This is the body of a 65 g hand-thrown radio-controlled glider; everything else fixes to it. Measure y aft from the nose and z up from the belly.

- Wing: seat from y 112 to 196.5, z 46.4 falling to 45. A block under the wing, 15.8 mm wide, reaches down to z 41 at y 150 to 172.
- Tailplane: flat seat from y 331 to 385, z 42.9 rising to 45.7. The fin's 18 x 5 mm tenon reaches z 40.5 at y 347.
- Cell: 35 x 20 x 7.5 mm, 9 g, near y 50, lifted out upward by hand.
- Cell's connector: 6 mm wide, 3 mm high and 16 mm long, beside the cell at x -10.5, y 49.5 to 65.5, its underside at z 26. Two 1.4 mm leads run from it to the tray.
- Electronics tray: enters from below at y 72 to 144, up to 29 mm wide. Its column at y 78 holds the canopy, a flush cover from y 26.5 to 96.5.
- Four 1 mm leads pass from the wing seat to the tray.
- The tray's aerial, a 0.6 mm wire, rises at y 139.5 and lies aft under the wing, at z 17, to y 168.
- A nose landing brings 1.7 J and must spare the cell.
- Length up to 450 mm; 100,000 a year.

The body must absorb a nose landing and still locate seven neighbours, so I make it one solid moulding of EPP beads at 60 g/l, steamed in a closed mould. It is 385 mm long and parts along the widest line of its flanks.

The cell's well starts 31 mm behind the nose. Stopping 1.7 J in 20 mm of that foam means about 85 N. The cell stands on edge with about 0.5 mm free on each side. Four ribs pinch it by 0.4 mm a side at the foot, and its top stands 6.5 mm above the cockpit floor for the fingers.

Wells from above and a bay and tunnel from below run into each other. Together they make the path for the leads without side cores. Where steel shuts on steel in the upper wells the draft is 3°; most other wells have 2°.

The wing's well is about 16 mm wide at z 41, which centres the 15.8 mm block. A flat sloping shoulder round the bay takes the tray's glue.

CAD program (CadQuery, mm):

```python
"""Fuselage."""

import math
import cadquery as cq

LENGTH = 385
FOAM_DRAFT = 2
SHUT_DRAFT = 3
FOAM_PLAY, GLUE_LINE = 0.3, 0.1  # room round what lies in foam, and glue under it
BODY = [(0, 1, 16.5, 18.5), (0.5, 2.5, 14, 21), (5, 6, 10, 25.5), (16, 11, 6, 31.5), (34, 16, 2.5, 38.5),
        (58, 19, -0.3, 46), (85, 19.5, 0, 52.5), (115, 19, 2, 57), (152, 18, 6, 58), (194, 16.5, 15, 56),
        (240, 14, 24, 55.5), (288, 12, 30.5, 56), (331, 10, 34, 56), (362, 7, 36.5, 55), (LENGTH, 4.5, 39.5, 53.5)]
FULLNESS = 2.2  # of the sections; 2 is an ellipse
CELL_WELL, PLUG_NEST, LEAD_WELL, WING_WELL = (31.5, 68, 8.6, 14.5), (45, 70, 5.7, 26), (74, 91, 18.6, 15.5), (118, 172, 13.4, 15.5)
LOOP_NOTCH, BOARD_BAY, LEAD_TUNNEL = (66, 76, 10.5, 25.5), (73, 143.3, 21.2, 16.5), (88, 121, 11, 35)
COCKPIT_FRONT, COCKPIT_REAR, COCKPIT_Z, COCKPIT_SLOPE, SILL_Z = 44, 74, 28, 20, 41  # finger room under the canopy
GRIP_RIB_D, GRIP_RIB_PITCH, GRIP_SQUEEZE = 6, 17, 0.4  # four ribs pinch the cell
NEST_X, NOTCH_X = -10.5, -8  # the cell's connector lies beside it, and its leads turn behind
PRY_WIDTH, PRY_LENGTH, PRY_Z = 3, 3, 52  # notch behind the canopy, for the screwdriver's blade
SADDLE = [(112, 46.4), (196.5, 45)]  # the wing's seat from seam to seam: y, z
TAIL_SEAM = 331
TAIL_Z = 47
TAIL_LAND = 5.2
TAIL_ANGLE = 3  # nose down, about the middle of its chord; it trims the flying speed
TENON_Y, TENON_Z, TENON_LENGTH, TENON_WIDTH = 347, 40.5, 18, 5
SEAM = [(26.5, 40), (30, 35), (38, 29.5), (50, 26.5), (66, 25.5), (80, 28), (89.5, 35), (94.5, 45), (96.5, 57)]
CANOPY_WALL = 1
CARRIER_WIDTH, CARRIER_CORNER, CARRIER_WALL = 30, 6.5, 1
SHOULDER_Z, SHOULDER_SLOPE = 9.8, 5.7  # the flat seat round the bay, on which the carrier's rim is glued
CELL_THICK = 7.5
CELL_SEAL = 4
TAIL_MIDDLE = (TAIL_SEAM + LENGTH) / 2
CELL_AT = cq.Vector(0, (CELL_WELL[0] + CELL_WELL[1]) / 2, CELL_WELL[3])


def fair(rows, steps=3):
    """Stations on the cubic B-splines that the rows guide, so many to a row."""
    beyond = lambda a, b: [2 * u - v for u, v in zip(a, b)]
    guide = [beyond(*rows[:2]), *rows, beyond(*rows[:-3:-1])]
    stations = []
    for k in range(len(rows) - 1):
        for t in (i / steps for i in range(steps)):
            weights = ((1 - t) ** 3, 3 * t ** 3 - 6 * t * t + 4, 3 * t * (1 + t - t * t) + 1, t ** 3)
            stations.append([sum(w * v for w, v in zip(weights, column)) / 6 for column in zip(*guide[k:k + 4])])
    return [*stations, rows[-1]]


def oval(y, half, belly, back):
    """A section of the fuselage."""
    full = lambda v: math.copysign(abs(round(v, 9)) ** (2 / FULLNESS), v)
    turns = [k * math.tau / 16 for k in range(16)]
    points = [cq.Vector(half * full(math.sin(t)), y, (back + belly - (back - belly) * full(math.cos(t))) / 2) for t in turns]
    return cq.Wire.assembleEdges([cq.Edge.makeSpline(points, periodic=True, parameters=list(range(17)))])


def pocket(plane, width, length, corner, depth, draft=FOAM_DRAFT):
    """A block with round corners that has these sizes on the plane; a positive draft narrows it away from there."""
    outline = cq.Sketch().rect(width, length).vertices().fillet(corner)
    return plane.placeSketch(outline).extrude(depth, taper=draft)


def level(y, z, x=0):
    return cq.Workplane("XY", origin=(x, y, z))


def skin():
    """The fuselage's whole outside, before its seats and wells are cut."""
    return cq.Workplane(obj=cq.Solid.makeLoft([oval(*station) for station in fair(BODY)]))


def lining(wall):
    """The pod, one wall under its skin."""
    stations = [s for s in fair(BODY) if SEAM[0][0] - 15 < s[0] < BOARD_BAY[1] + 30]
    sections = [oval(y, half - wall, belly + wall, back - wall) for y, half, belly, back in stations]
    return cq.Workplane(obj=cq.Solid.makeLoft(sections))


def across(profile, reach=25):
    """A side view drawn out from the centre plane past both flanks."""
    return profile.extrude(reach).mirror("YZ", union=True)


def above(curve, lean=FOAM_DRAFT):
    """All that lies above a curve in the side view; a positive lean parts its ends upward."""
    (front, low), (rear, high) = curve[0], curve[-1]
    slope = math.tan(math.radians(lean))
    room = cq.Workplane("YZ").moveTo(front, low)
    room = room.spline(curve[1:], includeCurrent=True) if len(curve) > 2 else room.lineTo(rear, high)
    return room.lineTo(rear + (80 - high) * slope, 80).lineTo(front - (80 - low) * slope, 80).close()


def tail_height(y, rise=0):
    """The tailplane's chord, or a line that much above it."""
    return TAIL_Z + rise + (y - TAIL_MIDDLE) * math.tan(math.radians(TAIL_ANGLE))


def tail_profile(floor, top=30):
    """The boom's end between two heights above the tailplane's chord."""
    seam = lambda rise: TAIL_SEAM - rise * math.tan(math.radians(FOAM_DRAFT))
    corners = ((seam(floor), floor), (LENGTH + 5, floor), (LENGTH + 5, top), (seam(top), top))
    return cq.Workplane("YZ").polyline([(y, tail_height(y, rise)) for y, rise in corners]).close()


def fin_tenon(play=0, top=TAIL_Z + TAIL_LAND):
    return pocket(level(TENON_Y, TENON_Z - play), TENON_WIDTH + play, TENON_LENGTH + play, 2, top - TENON_Z + play, -FOAM_DRAFT)


def well(front, rear, width, end, way=1, x=0, draft=FOAM_DRAFT):
    """A room that widens from its blind end out through the back (way 1) or the belly (way -1)."""
    return pocket(level((front + rear) / 2, end, x), width, rear - front, min(2, width / 5), way * 45, -draft)


def cell_well():
    """The cell stands on edge in it, free all round but for four ribs, which leave it room to swell."""
    ribs = (
        level(CELL_AT.y - CELL_SEAL / 2, CELL_AT.z)
        .rarray(CELL_THICK - 2 * GRIP_SQUEEZE + GRIP_RIB_D, GRIP_RIB_PITCH, 2, 2)
        .circle(GRIP_RIB_D / 2)
        .extrude(50, taper=FOAM_DRAFT / 2)
    )
    return well(*CELL_WELL, draft=FOAM_DRAFT / 2).cut(ribs)


def carrier_outline(play=0, glue=0):
    """The board bay with the carrier's rim round it, up to the shoulder; its round corners set the carrier in the belly."""
    front, rear, _, roof = BOARD_BAY
    middle, length = (front + rear) / 2, rear - front + 2 * (CARRIER_WALL + play)
    block = pocket(level(middle, roof), CARRIER_WIDTH + 2 * play, length, CARRIER_CORNER + play, -roof - 3, -FOAM_DRAFT / 2)
    lean = math.radians(SHOULDER_SLOPE)
    shoulder = cq.Plane(origin=(0, middle, SHOULDER_Z + glue), xDir=(1, 0, 0), normal=(0, -math.sin(lean), math.cos(lean)))
    return block.cut(cq.Workplane(shoulder).rect(100, 200).extrude(50))


def upper_seats():
    """The canopy's rebate, the cockpit with its sills, the notch, the wing's saddle, and the tailplane's seat."""
    return [across(above(SEAM)).cut(lining(CANOPY_WALL + FOAM_PLAY)),
            across(above([(COCKPIT_FRONT, COCKPIT_Z), (COCKPIT_REAR, COCKPIT_Z)], COCKPIT_SLOPE)),
            across(above([(COCKPIT_REAR, SILL_Z), (LEAD_WELL[1] + 2, SILL_Z)])),
            pocket(level(SEAM[-1][0], PRY_Z), PRY_WIDTH, PRY_LENGTH, 0.5, 10, -FOAM_DRAFT),
            across(above(SADDLE)), across(tail_profile(-TAIL_LAND / 2 - GLUE_LINE))]


def upper_wells():
    """For the cell, its plug, the leads to the board, the motor leads and aerial under the wing, and the fin's tenon."""
    return [cell_well(), well(*PLUG_NEST, x=NEST_X), well(*LOOP_NOTCH, x=NOTCH_X),
            *(well(*sizes, draft=SHUT_DRAFT) for sizes in (LEAD_WELL, WING_WELL)), fin_tenon(FOAM_PLAY)]


def carrier_rebate():
    return carrier_outline(FOAM_PLAY, GLUE_LINE)


def lower_wells():
    return [well(*BOARD_BAY, way=-1), well(*LEAD_TUNNEL, way=-1)]


fuselage = skin()
for room in (*upper_seats(), carrier_rebate(), *upper_wells(), *lower_wells()):
    fuselage = fuselage.cut(room)

result = fuselage
```
